Two inductive switches, their eyes 215 mm apart, must each notice a carriage 1.5 mm after it passes the end of its 200 mm stroke; this part is what they see. It hangs on the carriage's upright face by two M2.5 screws 6 mm apart, under a ledge 4 mm above them. The eyes are 8 mm across, centred 34.5 mm below the screws and 1 mm behind the plane of that face. On its way the part passes over screw heads whose tops lie 38.3 mm below its own screws. The motor's 48 N peak gives it up to about 80 m/s² when the carriage, 0.58 kg, runs without a payload. The air is dry. Make 200 a year.

Inductive switches see steel at a longer range than aluminium or brass, so the flag is 1 mm DC01 sheet, laser-cut and zinc-plated. Being flat, it needs no bend: the carriage's face already puts its back 1 mm from the switches.

The width follows from the trip points: 215 - 200 - 2 x 1.5 = 12 mm. Each edge then reaches an eye's centre 1.5 mm past its end of the stroke.

It is 41 mm tall. The upper edge butts against the ledge, which squares the flag while its screws are tightened. The foot ends 37 mm below the screws, 2.5 mm past the eyes' centre and 1.3 mm above the screw heads it passes. The two holes are 2.9 mm, and the corners have a 1 mm radius.

The part in OpenSCAD (millimetres):

```openscad
// Limit flag. Y runs up from its screws.

$fn = 96;

eps = 0.01;

SCREW_CLEARANCE = 2.9;
RAIL_Z = 36;
BLOCK_H = 13;
SADDLE_Z = RAIL_Z + BLOCK_H;
BAR_H = 8;
NECK_Z = SADDLE_Z + BAR_H;
STEM_SCREW_Z = SADDLE_Z + BAR_H / 2;
FLAG_W = 12;
FLAG_T = 1;
FLAG_FOOT_Z = 16;
FLAG_R = 1;
FLAG_SCREWS = row(2, 6);

// Evenly spaced places about a middle.
function row(count, pitch, middle = 0) =
    [for (k = [0 : count - 1]) middle + (k - (count - 1) / 2) * pitch];

module flag_outline() {
    offset(r = FLAG_R) offset(delta = -FLAG_R)
        translate([-FLAG_W / 2, FLAG_FOOT_Z - STEM_SCREW_Z])
            square([FLAG_W, NECK_Z - FLAG_FOOT_Z]);
}

module flag() {
    difference() {
        linear_extrude(FLAG_T) flag_outline();
        for (u = FLAG_SCREWS)
            translate([u, 0, -eps])
                cylinder(d = SCREW_CLEARANCE, h = FLAG_T + 2 * eps);
    }
}

flag();
```
